Design the compound gear that drives the output wheel of a small servo. Sizes in mm; heights from its lower face, which rests on another gear's end, 3.5 across.
- Axis: a fixed 1.2 steel pin. A cover boss, 3.5 across, limits it at height 7.35.
- Input: pinion of 9 teeth, module 0.35, 25 degrees, shift 0.4, 7.35 away, heights 3.5 to 7.15; reduction 33:9.
- Under that pinion, up to 3.5, is a drum 7 across.
- Output, on the opposite side: wheel of 25 teeth, module 0.5, shift 0.05, 9.4 away, heights 0 to 3.5; reduction 25:12. Above it stands a 6.5 hub.
- The ceiling is at 8.1, but within 5.6 of the output's axis a bush housing comes down to 7.35.
- Torque 0.15 N m, tooth friction included, either way, at up to about 215 rpm. Greased, warm and damp.
- 100,000 a year.

The output side carries the larger load: 0.15 N m / 3.05 mm = 49 N at the teeth. The pinion therefore has 12 teeth of module 0.5, with a positive shift of 0.35 to thicken their roots, and is 3.8 mm long, so that the wheel above clears the output wheel by 0.3 mm.

That upper wheel has 33 teeth of module 0.35 and 3.25 mm of face. At 12.04 mm across it passes the output's hub with about 0.15 mm. The pinion, 7.25 mm over its tips, runs beside the drum with about 0.2 mm.

PA6-GF30 is moulded in one piece, with wheel, pinion and bore in the same half of the mould so that they run true. The bore is 1.24 mm, with a lead-in. A 2.9 mm hub stands 0.1 mm above the wheel as a thrust face, leaving 0.2 mm of float. Three pips beside it take the gates.

CAD program (build123d, mm):

```python
"""Third gear."""

import math
from collections import namedtuple
from build123d import *

LEAD_IN = 0.3
PIN_FIT = 0.04
GAP = 0.3
Teeth = namedtuple("Teeth", "module count shift extra addendum")
THIRD_WHEEL = Teeth(0.35, 33, -0.3, -0.09, 1)
THIRD_PINION = Teeth(0.5, 12, 0.35, -0.1, 0.9)
PRESSURE_ANGLE, DEDENDUM = 25, 1.25
FIRST_FACE, SECOND_FACE, THIRD_FACE, OUTPUT_FACE = 0.8, 1.2, 3.25, 3.5
FIRST_Z, GEAR_TOP = 17.6, 27.35
SECOND_Z = FIRST_Z + FIRST_FACE + GAP
THIRD_Z = SECOND_Z + SECOND_FACE + GAP
THIRD_WHEEL_Z = THIRD_Z + OUTPUT_FACE + GAP
THRUST_D, GATE_RING_R, GATE_PIP_D = 2.9, 2.7, 1
PIN_D = 1.2
GEAR_BORE = PIN_D + PIN_FIT
UP = (Align.CENTER, Align.CENTER, Align.MIN)
DOWN = (Align.CENTER, Align.CENTER, Align.MAX)


def level(z):
    return Plane.XY.offset(z)


def polar(radius, angle):
    return radius * math.cos(angle), radius * math.sin(angle)


def tip_radius(teeth):
    return teeth.module * (teeth.count / 2 + teeth.addendum + teeth.shift)


def gear_outline(teeth, z, gap_on_x=False):
    """Involute teeth with fully rounded roots at height z. A tooth lies on +x, or a gap."""
    module, count, shift, extra, _ = teeth
    alpha, pitch = math.radians(PRESSURE_ANGLE), 2 * math.pi / count
    base, tip, root = module * count / 2 * math.cos(alpha), tip_radius(teeth), module * (count / 2 - DEDENDUM + shift)

    def roll(radius):
        return math.acos(min(base / radius, 1))

    def half_angle(radius):
        return (math.pi / 2 + 2 * shift * math.tan(alpha) + extra) / count + math.tan(alpha) - alpha - math.tan(roll(radius)) + roll(radius)

    foot = root
    for _ in range(8):  # the radius at which the root's arc runs into the flank
        gap = pitch / 2 - half_angle(foot)
        foot = (root + foot * math.sin(gap) * math.tan(math.pi / 4 - (roll(foot) + gap) / 2)) / math.cos(gap)
    radii = [foot + (tip - foot) * step / 7 for step in range(8)]
    rising = [polar(r, -half_angle(r)) for r in radii]
    falling = [polar(r, half_angle(r)) for r in reversed(radii)]
    with BuildLine() as tooth:
        Spline(*rising)
        ThreePointArc(rising[-1], (tip, 0), falling[0])
        Spline(*falling)
        ThreePointArc(falling[-1], polar(root, pitch / 2), polar(foot, pitch - half_angle(foot)))
    rim = [edge.rotate(Axis.Z, (k + 0.5 * gap_on_x) * 360 / count) for k in range(count) for edge in tooth.edges()]
    return level(z) * Face(Wire(rim))


wheel_z, top = THIRD_WHEEL_Z - THIRD_Z, GEAR_TOP - THIRD_Z
with BuildPart() as gear:
    extrude(gear_outline(THIRD_PINION, 0, gap_on_x=True), wheel_z)
    extrude(gear_outline(THIRD_WHEEL, wheel_z), THIRD_FACE)
    # Thrust hub, and three pips for the gates
    Cylinder(THRUST_D / 2, top, align=UP)
    with Locations((0, 0, top)), PolarLocations(GATE_RING_R, 3):
        Cylinder(GATE_PIP_D / 2, THIRD_FACE / 2, align=DOWN)
    Cylinder(GEAR_BORE / 2, top, align=UP, mode=Mode.SUBTRACT)
    Cone(GEAR_BORE / 2 + 0.15, GEAR_BORE / 2, LEAD_IN, align=UP, mode=Mode.SUBTRACT)

result = gear.part
```
